Design the panel that closes the back of a robotic mower and serves as its carrying handle. When carried, the mower hangs nose down, and the grip must bear 160 N rearward. From the ground under the rear axle, y rearward: the chassis floor is at z 100, with bosses for 3.9 mm screws at x ±64 and ±82, y 80. Below that floor the belly's rear wall stands at y 72. Above it the chassis' back wall runs from y 87 at z 100 to y 88 at z 138, with a flange from z 132 that reaches y 95. Two screw bosses hang from this flange at x ±55, down to z 121, and reach y 103. The drive wheels begin at x ±152, and a moving cover passes above z 192. The panel is hosed, knocked and left in the sun. 20,000 a year.

Panel and handle are one PP moulding, tough when knocked: a 2.8 mm shell, 266 mm wide, open toward the chassis, from z 60 to 190. The PP must be an impact copolymer with UV stabiliser and carbon black: plain PP turns brittle in the sun, and the handle could then break in the hand.

A notch in its floor, 104 mm wide, leaves 25 mm between belly and grip for four fingers. They hook over a raised lip. Ten ribs tie the lip to the back wall, so that the grip works as a channel instead of a thin edge.

The pull acts about 32 mm below the screw face and tries to tip the panel's top forward. Four ribs rise from the screw bosses to z 131 and bear on the chassis' back wall. There they take 160 × 32 / 31 = 165 N, and the four screws share 325 N in shear, about 81 N each. Without the ribs the screws and the floor round them would carry that moment alone.

The back steps inward toward the bottom in four tiers. The open front and the notch lean 3° where the mould halves shut on each other.

CAD program (CadQuery, mm):

```python
"""Rear panel."""

import math
import cadquery as cq


def tan(degrees):
    return math.tan(math.radians(degrees))


def pair(*points):
    """Each point and its twin on the other side."""
    return [(side * p[0], *p[1:]) for p in points for side in (1, -1)]


SHUT_OFF = 3  # least lean of an edge along which the halves of a mould shut on each other
WALL, DRAFT, FIT = 2.8, 1.5, 0.2
BIG_CLEAR = 4.3
FLOOR_Z = 100
RIM_Z = 138
FLANGE_T = 3
CHASSIS_REAR = 88
# outlines are (width, y0, y1, corner radius)
PANEL, PANEL_Z, PANEL_FROM, PANEL_SCREWS = (266, 30, 114, 34), (60, 190), 71.5, pair((64, 80), (82, 80))
PANEL_STEPS, GRIP_W, GRIP_Y = (104, 134, 164), 104, 97


def inset(outline, by):
    """An outline with its sides moved inward."""
    width, y0, y1, radius = outline
    return width - 2 * by, y0 + by, y1 - by, radius and radius - by


def section(outline):
    width, y0, y1, radius = outline
    sketch = cq.Sketch().rect(width, y1 - y0)
    return sketch.vertices().fillet(radius) if radius else sketch


def block(outline, z0, z1, draft, x=0):
    """An outline drawn at z0 and lofted to z1, narrowing by the draft."""
    end = section(inset(outline, abs(z1 - z0) * tan(draft)))
    return (
        cq.Workplane("XY", origin=(x, (outline[1] + outline[2]) / 2, z0))
        .placeSketch(section(outline), end.moved(cq.Location((0, 0, z1 - z0))))
        .loft(ruled=True)
    )


def pegs(d, z0, z1, draft):
    """Rounds of diameter d at z1 that widen toward z0 by the draft, one at each screw."""
    high = z1 - z0
    cone = cq.Solid.makeCone(d / 2 + high * tan(draft), d / 2, high, cq.Vector(0, 0, z0))
    return cq.Workplane("XY").pushPoints(PANEL_SCREWS).eachpoint(lambda loc: cone.moved(loc))


def across(corners, half_width):
    """A side view of corners (y, z), extruded across the mower."""
    return cq.Workplane("YZ").polyline(corners).close().extrude(half_width, both=True)


def web(x, y0, y1, thick, z0, z1, draft=0.6):
    """A rib from y0 to y1, standing on z0."""
    return block((thick, y0, y1, 0), z0, z1, draft, x)


def panel_front():
    """The rear panel's open front from the side."""
    return [(PANEL_FROM + (z - PANEL_Z[0]) * tan(SHUT_OFF), z) for z in (40, 210)]


low, high = PANEL_Z
levels = [high, *PANEL_STEPS[::-1], low]


def body(wall):
    tiers = cq.Workplane("XY")
    for k, (top, foot) in enumerate(zip(levels, levels[1:])):
        outline = inset(PANEL, wall + 0.7 * k + (high - top) * tan(0.8))
        tier = block(outline, top, foot + wall * (foot == low), 0.8)
        tiers = tiers.union(tier) if k else tier
    return tiers


panel = (
    body(0)
    .cut(body(WALL))
    .cut(across([(0, 40), *panel_front(), (0, 210)], 150))
    .union(pegs(13, low + 1, FLOOR_Z, 1))
)

# ribs tie the bosses to the back, and bear on the chassis when the mower hangs from its handle
reach, lean = RIM_Z - 2 * FLANGE_T - 1, [CHASSIS_REAR + FIT - (RIM_Z - z) * tan(DRAFT) for z in (FLOOR_Z, RIM_Z)]
side = across([(60, low), (120, low), (120, RIM_Z), (lean[1], RIM_Z), (lean[0], FLOOR_Z - 0.5), (60, FLOOR_Z - 0.5)], 150)
core = body(WALL / 2)
for x, y in PANEL_SCREWS:
    panel = panel.union(web(x, y + 5, PANEL[2], 2.8, low + 1, reach, 0.55).intersect(side).intersect(core))

# the handle's finger edge
finger_edge = block((GRIP_W + 5, 73, GRIP_Y + 2.6, 9), low + 1, low + 16, SHUT_OFF).intersect(
    cq.Workplane("XY", origin=(-100, 82, low)).box(200, 40, 40, centered=False)
)
panel = panel.union(finger_edge)
for x in range(-45, 46, 10):
    panel = panel.union(web(x, GRIP_Y + 1, PANEL[2] - 5.2, 1.9, low + 1, low + 13))

grip_notch = block((GRIP_W, 60, GRIP_Y, 7), low - 1, low + 18, SHUT_OFF)
screw_holes = (
    cq.Workplane("XY", origin=(0, 0, FLOOR_Z - 4))
    .pushPoints(PANEL_SCREWS)
    .circle(BIG_CLEAR / 2)
    .extrude(4)
)
panel = panel.cut(grip_notch).cut(pegs(8.6, low - 1, FLOOR_Z - 3, 1)).cut(screw_holes)

result = panel
```
